- Job: clamp the inner rings of a bearing pair on a ball screw's shaft, through a collar, and stay put.
- Shaft: M8 x 1 thread. Datum is the collar's end face; the full thread runs from 1 mm inside the collar to 8 mm beyond the face.
- Collar: 11.5 mm outside, 8.1 mm bore.
- Room: a 34 mm bore around the shaft; a coupling starts 12 mm from the datum. The bore is open along the shaft until the coupling is fitted; after that, tools reach in only from above, through a window 26 mm wide.
- Load: 1,760 N along the shaft, plus bearing preload. The shaft reverses often, up to 3,000 rpm.
- It must come off again without harm to the shaft's thread.
- Dry, enclosed, lightly greased surroundings.
- 300 a year.

The nut has to hold preload through reversals and still release cleanly. It is sawn from 16 mm hexagon bar, so the spanner flats come with the stock; the lathe faces, chamfers, drills and taps it. Free-cutting steel suits the fine thread, and blackening is enough in a dry box.

Its 8 mm length uses all the full thread beyond the collar. Taking half the thread's cylinder as shear area, 1,760 / (0.5 x π x 8 x 8) = 18 MPa. The chamfered end faces are 15 mm across, wider than the collar, so they seat on all of it.

An M3 hole runs from one flat to the bore for the lock. The wall there is 4 mm: a 1 mm brass pad and a 3 mm set screw fill it flush. The soft pad presses on the shaft's thread without marking it, and the screw can be turned from above.

The model, in build123d:

```python
"""Lock nut. M8 x 1, with an M3 set screw on +y."""

import math
from build123d import *

FAR = (0, 1, 0)
FIXED_BEARING = (8, 22, 7)
LOCK_AF = 16
LOCK_L = 8
LOCK_FACE_D = 15
LOCK_CHAMFER = 1
ON_FLOOR = (Align.CENTER, Align.CENTER, Align.MIN)


def facing(way, points):
    """A place at each point, with its z axis along way."""
    return [Plane(point, z_dir=way).location for point in points]


def turned(profile):
    """The solid of revolution of (radius, z) points."""
    with BuildPart(mode=Mode.PRIVATE) as solid:
        with BuildSketch(Plane.XZ):
            Polygon(*profile, align=None)
        revolve(axis=Axis.Z)
    return solid.part


def drill_point(d):
    return d / 2 / math.tan(math.radians(59))


def holes(way, points, steps, lead_in=0, point=False):
    """Cuts a stepped hole, [(diameter, depth), ...], at each point of the part being built."""
    profile, top = [(0, 0)], 0
    for d, depth in steps:
        profile += [(d / 2 + lead_in, 0), (d / 2, -lead_in)] if lead_in and not top else [(d / 2, -top)]
        profile.append((d / 2, -depth))
        top = depth
    tool = turned(profile + [(0, -top - point * drill_point(steps[-1][0]))])
    add([place * tool for place in facing(way, points)], mode=Mode.SUBTRACT)


corner = LOCK_AF / math.sqrt(3)
with BuildPart() as nut:
    with BuildSketch():
        RegularPolygon(corner, 6)
    extrude(amount=LOCK_L)
    r, c = LOCK_FACE_D / 2, LOCK_CHAMFER
    add(turned([(0, 0), (r, 0), (r + 2 * c, c), (r + 2 * c, LOCK_L - c), (r, LOCK_L), (0, LOCK_L)]), mode=Mode.INTERSECT)
    Cylinder(FIXED_BEARING[0] / 2, LOCK_L, align=ON_FLOOR, mode=Mode.SUBTRACT)
    holes(FAR, [(0, LOCK_AF / 2, LOCK_L / 2)], [(3, LOCK_AF / 2)])

result = nut.part
```
